Where the 12 mm rod leaves a knee damper, a collar must hold the rod seal in and carry a 12 × 16 snap-in wiper that needs a groove 1.6 mm high. From the cylinder's end face, on which the seal's back is flush, a 22 × 1 external thread runs 5 mm up; the seal is 17 mm outside and pushes out with up to 1.2 kN. At full stroke the collar dips into the frame: there is a 27 mm bore down to 2 mm below that end face, then a slot 22.7 mm wide, and another part lies 4 mm below. Dirt and water reach the rod, and 1,500 a year are wanted.

Only 4 mm is free below the seal, so wiper and seal support must share it. The collar reaches 3.5 mm down: a 1.2 mm shoulder under the seal, the wiper's 1.6 mm groove, and a lip 0.7 mm high that the wiper snaps in behind.

The shoulder is thin but enough. Where the groove undercuts it, at 8 mm radius, 1.2 kN shears 60 mm² at 20 MPa. Its hole is 12.3 mm, close enough to the rod to back the seal without touching it.

Outside, the collar is 25.2 mm, which clears the 27 mm bore. It would not enter the 22.7 mm slot, so below the end face it cones in to 18.8 mm. Where the slot begins it is down to about 21.5 mm.

It is turned in 7075, light and strong enough for the short thread: thread and shoulder from one side, cone, lip and groove from the other.

The model, in FreeCAD:

```python
"""Seal collar. z runs up the rod from the damper's lower pin; the cylinder's end face lies at GLAND_Z."""

import FreeCAD as App
import Part
from FreeCAD import Vector

ROD_R = 6
GLAND_Z = 37.5
COLLAR_Z, COLLAR_TOP, COLLAR_LIP = 34, 42.5, (7.2, 0.7)  # radius and height of the lip that the wiper snaps in behind
WIPER, WIPER_Z = (16, 1.6), COLLAR_Z + COLLAR_LIP[1]  # its groove; at full stroke it still wipes the ground rod
COLLAR = [(COLLAR_LIP[0], COLLAR_Z), (9.4, COLLAR_Z), (12.6, GLAND_Z), (12.6, COLLAR_TOP - 0.3), (12.3, COLLAR_TOP), (11, COLLAR_TOP), (11, GLAND_Z + 1.6), (11.1, GLAND_Z + 1.6), (11.1, GLAND_Z), (ROD_R + 0.15, GLAND_Z),
          (ROD_R + 0.15, WIPER_Z + WIPER[1]), (WIPER[0] / 2, WIPER_Z + WIPER[1]), (WIPER[0] / 2, WIPER_Z), (COLLAR_LIP[0], WIPER_Z)]

section = Part.Face(Part.makePolygon([Vector(r, 0, z) for r, z in COLLAR + COLLAR[:1]]))

result = section.revolve(Vector(0, 0, 0), Vector(0, 0, 1), 360)
Part.show(result)
```
